- Joins the end pole of a row of three AA cells to a soldered lead. One piece must serve both ends of the circuit, at opposite corners of the bay.
- Datum: the cell's axis. The bay's floor is 7.15 mm below it and 1.5 mm thick.
- The end wall has a slot 14.3 mm wide and 0.5 mm deep, closed in front by a lip at each side that rises 3 mm from the floor.
- A slit 2.4 mm wide passes the floor, 6.1 mm from the axis toward the bay's middle. The lead is soldered behind it.
- The closed battery door leaves room up to 6 mm above the axis.
- At one end it meets the cell's plus button. At the other it carries a conical spring, soldered to it before it goes into the bay, 5.3 mm inside its base, pressing with 3.7 to 5.5 N.
- Current: up to 1 A.
- 400,000 a year, in a toy used indoors.

A flat plate does all of this, so it is blanked from 0.3 mm brass strip and nickel-plated, which solders well and keeps the contact clean. The plate is 14.2 mm wide and slides into its slot from the open side. A barb of 0.25 mm on each edge makes it 14.7 mm there, so it bites about 0.2 mm into each side of the 14.3 mm slot and needs no other fastening.

An embossed pip, 0.9 mm high and 2.5 mm across its top, touches the plus button. Its 4.3 mm base also centres the spring at the other pole, which is how one stamping serves both. The lug sits at the plate's edge to meet the slit. It is 2 mm wide and 4 mm long, so 2.5 mm stands clear behind the floor for solder. The top edge stops 5.7 mm above the axis, just under the door.

The model, in OpenSCAD:

```openscad
// End contact, drawn lying flat: the cell's axis is z, and z = 0 is the face against the end wall. The brief's "above" is +x, toward the door; +y points to the bay's middle.

$fn = 96;

WALL = 1.8;
BACK_Y = 29.5;
// The robot's bay, for IEC LR6
BAY_D = 14.3;
BAY_PITCH = 14.8;
BAY_FLOOR = 13.3;
HOOK_T = 1.2;
STRIP_T = 0.3;
WIDE_MARGIN = 0.3;
LUG_W = 2;
LUG_L = 4;
BARB = 0.25;  // on both edges of a contact; it bites into the slot
PIP_D = 2.5;  // embossed: it meets a plus pole, or centres a spring
PIP_H = 0.9;
EPS = 0.01;

cell_y = BAY_FLOOR + BAY_D / 2;
contact_width = BAY_PITCH - 2 * WIDE_MARGIN;
// From an end contact's middle toward the bay's.
lug_offset = (contact_width - LUG_W) / 2;
// Just under the door's hook, from the cell's axis.
contact_top = BACK_Y - WALL - HOOK_T - 0.35 - cell_y;

bottom = -BAY_D / 2;
half = contact_width / 2;
near = lug_offset - LUG_W / 2;
far = lug_offset + LUG_W / 2;

edge = [
    [contact_top, half, 0.5],
    [bottom + 2.5, half, 0.2],
    [bottom + 2.1, half + BARB, 0.2],
    [bottom + 0.9, half, 0.2]
];
lug = [
    [bottom - LUG_L, far, 0.8],
    [bottom - LUG_L, near, 0.8],
    [bottom, near, 0.3]
];
contact_outline = concat(
    [[bottom, -half, 0.5]],
    [for (i = [len(edge) - 1 : -1 : 0]) [edge[i][0], -edge[i][1], edge[i][2]]],
    edge,
    lug
);

function unit(v) = v / norm(v);

// The arc that rounds corner b, between its neighbours a and c.
function corner(a, b, c, radius, steps = 24) =
    let (
        into = unit(b - a),
        out = unit(c - b),
        turn = atan2(into[0] * out[1] - into[1] * out[0], into * out),
        hand = sign(turn),
        leg = radius * tan(abs(turn) / 2),
        centre = b - into * leg + [-into[1], into[0]] * radius * hand,
        start = atan2(into[1], into[0]) - 90 * hand
    )
    [for (i = [0 : steps])
        let (angle = start + turn * i / steps)
        centre + radius * [cos(angle), sin(angle)]];

// A closed outline: corners [x, y, radius] joined by lines.
module contour(points) {
    n = len(points);
    spots = [for (p = points) [p[0], p[1]]];
    polygon([
        for (i = [0 : n - 1])
            each corner(spots[(i + n - 1) % n], spots[i], spots[(i + 1) % n], points[i][2])
    ]);
}

// The 45 degree flank runs on below z = 0 by EPS.
module pip() {
    translate([0, 0, -EPS])
        cylinder(h = PIP_H + EPS, r1 = PIP_D / 2 + PIP_H + EPS, r2 = PIP_D / 2);
}

difference() {
    union() {
        linear_extrude(height = STRIP_T)
            contour(contact_outline);
        translate([0, 0, STRIP_T])
            pip();
    }
    pip();
}
```
